Where a gripper's jaw guide opens at the end of each arm, dust must be shut out while the jaw still slides through. Measured from the gripper's axis and mounting face, the arm ends in a flat at radius 36.5, 21.1 mm wide and from height 22 to 43; the jaw, 14 mm wide and from height 29 to 42.8, comes out to radius 41, with a 3.8 mm screw head on it to radius 43, at height 30.8 and 1.65 mm off the middle, and a headless lock screw mirrored to it that can stand out to radius 44, both of which a hex key must reach from outside. A fixed plate, 18.5 mm wide and from height 43 to 45, runs out to radius 48 and must be held down here, while a dust cover slides over its top; the yearly need is 1,800.

The jaw's travel sets the inside. A pocket 14.6 mm wide runs to radius 41.6, 0.6 mm past the jaw, and a smaller recess to 44.4 clears the screw head by 1.4 mm and the lock screw, at its furthest out, by 0.4 mm.

I mill the cap from 6061-T6 flat bar in three set-ups and hard anodise it. It is 22.4 mm wide, runs from height 24 to 45, and ends at radius 48 with the plate. A recess in its top, 19 mm wide and 2 mm deep, leaves the plate flush with the cap's top. Two M2 threads at radius 45 hold the plate.

Two M2.5 × 16 screws fix the cap to the arm. Their heads sit in corner notches at radius 45, so they end short of radius 48. Two M2.5 threaded holes in line with the jaw's screws admit the key and are closed with set screws.

CAD program (CadQuery, mm):

```python
"""End cap. x from the face that lies on the housing, z from the cap's underside."""

import math
import cadquery as cq

PITCH = {2: 0.4, 2.5: 0.45, 3: 0.5, 4: 0.7, 5: 0.8}
TAP_DRILL = {2: 1.6, 2.5: 2.05, 3: 2.5, 4: 3.3, 5: 4.2}
CLEAR = {2: 2.2, 2.5: 2.7, 3: 3.4, 4: 4.3, 5: 5.3}
DRILL_POINT = 140
TOP_Z = 43
ARM_END_R = 36.5
JAW_Z = 29
CAM_SCREW_Y = 1.65
CAM_SCREW_Z = 1.8
TIP_R, CAP_W, CAP_Z, CAP_CHAMFER = 48, 22.4, 24, 1
CAP_ROOM_R, CAP_ROOM_W, CAP_ROOM_Z, CAP_ROOM_CORNER = 41.6, 14.6, 27.5, 2.75
CAP_RECESS_R, CAP_RECESS = 44.4, (9.4, 5.4)  # for the two screws in the jaw's end
CAP_SCREW = 2.5
CAP_SCREW_Y = 8.6
CAP_SCREW_Z = 25.9
CAP_NOTCH_R, CAP_NOTCH_Y, CAP_NOTCH_Z, CAP_NOTCH_CORNER = 45, 5.8, 28.7, 2.6
CAP_PLUG = 2.5
PLATE_T = 2
PLATE_W = 18.5
PLATE_GAP = 0.25
PLATE_TOP_Z = TOP_Z + PLATE_T
TIP_SCREW, TIP_SCREW_L, TIP_SCREW_R, TIP_SCREW_Y, TIP_SINK_D = 2, 6, 45, 5, 4.9
SINK_HEAD_D = {2: 4.48, 3: 6.72}  # ISO 10642


def point_length(d):
    return d / 2 / math.tan(math.radians(DRILL_POINT / 2))


def tap_depths(size, screw_depth):
    """Depth of thread and of tap drill for a screw that goes in so far."""
    return screw_depth + 1.5 * PITCH[size], screw_depth + 3 * PITCH[size] + 0.1


def tapped(size, screw_depth):
    """The room of a tapped hole down from z = 0, with a drill's point."""
    thread, drill = tap_depths(size, screw_depth)
    d = TAP_DRILL[size]
    points = [
        (0, 0),
        (size / 2, 0),
        (size / 2, -thread),
        (d / 2, -thread),
        (d / 2, -drill),
        (0, -drill - point_length(d)),
    ]
    return cq.Workplane("XZ").polyline(points).close().revolve(360, (0, 0), (0, 1))


TIP_SCREW_Z = PLATE_TOP_Z - (TIP_SINK_D - SINK_HEAD_D[TIP_SCREW]) / 2
TIP_SCREW_IN = TIP_SCREW_L - (TIP_SCREW_Z - TOP_Z)

length, height = TIP_R - ARM_END_R, PLATE_TOP_Z - CAP_Z

plate = cq.Workplane("XY").box(2 * length, PLATE_W + 2 * PLATE_GAP, PLATE_T).translate((0, 0, height - PLATE_T / 2))
room = (
    cq.Workplane("XY")
    .box(CAP_ROOM_R - ARM_END_R, CAP_ROOM_W, 2 * height, centered=(False, True, False))
    .edges("|X")
    .fillet(CAP_ROOM_CORNER)
    .translate((0, 0, CAP_ROOM_Z - CAP_Z))
)
recess = (
    cq.Workplane("YZ")
    .center(0, JAW_Z + CAM_SCREW_Z - CAP_Z)
    .slot2D(*CAP_RECESS)
    .extrude(CAP_RECESS_R - ARM_END_R)
)
notch = (
    cq.Workplane("XY")
    .box(TIP_R - CAP_NOTCH_R, CAP_W, height, centered=(False, True, False))
    .edges("|X")
    .fillet(CAP_NOTCH_CORNER)
    .translate((CAP_NOTCH_R - ARM_END_R, 0, CAP_NOTCH_Z - CAP_Z - height))
)
screws = (
    cq.Workplane("YZ")
    .pushPoints([(side * CAP_SCREW_Y, CAP_SCREW_Z - CAP_Z) for side in (-1, 1)])
    .circle(CLEAR[CAP_SCREW] / 2)
    .extrude(length)
)
plugs = (
    cq.Workplane("YZ")
    .pushPoints([(side * CAM_SCREW_Y, JAW_Z + CAM_SCREW_Z - CAP_Z) for side in (-1, 1)])
    .circle(CAP_PLUG / 2)
    .extrude(length)
)

cap = (
    cq.Workplane("XY")
    .box(length, CAP_W, height, centered=(False, True, False))
    .edges("|X and >Z")
    .chamfer(CAP_CHAMFER)
    .cut(plate)
    .cut(room)
    .cut(recess)
)
for side in (-1, 1):
    cap = cap.cut(notch.translate((0, side * (CAP_NOTCH_Y + CAP_W / 2), 0)))
cap = cap.cut(screws).cut(plugs)
tip_screw = tapped(TIP_SCREW, TIP_SCREW_IN)
for side in (-1, 1):
    cap = cap.cut(tip_screw.translate((TIP_SCREW_R - ARM_END_R, side * TIP_SCREW_Y, TOP_Z - CAP_Z)))

result = cap
```
